When the user lets go of a hand arbor press, its ram must stay where it is. This piece supplies the friction: it sits in front of the ram and presses it against the back of its guide.

- Weight to hold: 85 N, from ram and lever together. Count on a friction coefficient of 0.1 at both the front and the back of the ram.
- Pocket: 18.6 × 72.6 mm with 4.5 mm corners. Its floor is 3.05 mm from the ram's face.
- Two M6 set screws push from the pocket side, on the long centre line, 32 mm either side of the middle.
- The ram can move 0.1 mm towards the pocket under load, and the force must not vanish as the faces wear.

Holding 85 N on two faces at 0.1 takes 425 N of pressure, and it has to be springy, or a little wear would lose it. A strip bent in the middle does this: the screws push its ends and the bend presses on the ram.

I use spring steel, 18 × 72 × 1.9 mm. It is bent 7.5° when free and 3° as it sits, so each arm gives by 1.26 mm. Over the 64 mm between the screws that makes about 490 N and 98 N of drag, at 720 MPa in the strip, which hard spring strip stands. A tenth of a millimetre of wear costs 8%, and the screws win it back.

It is laser-cut from hard strip, so there is no heat treatment. The inside bend radius is 8 mm, about four thicknesses, to avoid cracks. The 4.5 mm corners match the pocket, and tumbling takes off the burrs that would score the ram.

The part in CadQuery (millimetres):

```python
"""Gib. Bent strip whose ends the front screws push: its middle drags on the ram and keeps it up"""

from math import cos, radians, sin
import cadquery as cq

GIB_W = 18
GIB_L = 72
GIB_T = 1.9
GIB_R = 4.5
GIB_BEND = 3  # degrees, drawn as it sits under the screws; the strip is made with a bend of 7.5
GIB_BEND_R = 8


lean = radians(GIB_BEND / 2)
y, z = GIB_L / 2 * cos(lean), GIB_L / 2 * sin(lean)
end = [(y, z), (y - GIB_T * sin(lean), z + GIB_T * cos(lean))]

# Both faces of the bend share one centre, at height bend_z
outer_r = GIB_BEND_R + GIB_T
bend_z = outer_r / cos(lean)
outer = (outer_r * sin(lean), bend_z - outer_r * cos(lean))
inner = (GIB_BEND_R * sin(lean), bend_z - GIB_BEND_R * cos(lean))

result = (
    cq.Workplane("YZ")
    .moveTo(*outer)
    .lineTo(*end[0])
    .lineTo(*end[1])
    .lineTo(*inner)
    .threePointArc((0, bend_z - GIB_BEND_R), (-inner[0], inner[1]))
    .lineTo(-end[1][0], end[1][1])
    .lineTo(-end[0][0], end[0][1])
    .lineTo(-outer[0], outer[1])
    .threePointArc((0, bend_z - outer_r), outer)
    .close()
    .extrude(GIB_W / 2, both=True)
    .edges()
    .filter(lambda e: abs(e.Length() - GIB_T) < 0.01)
    .fillet(GIB_R)
)
```
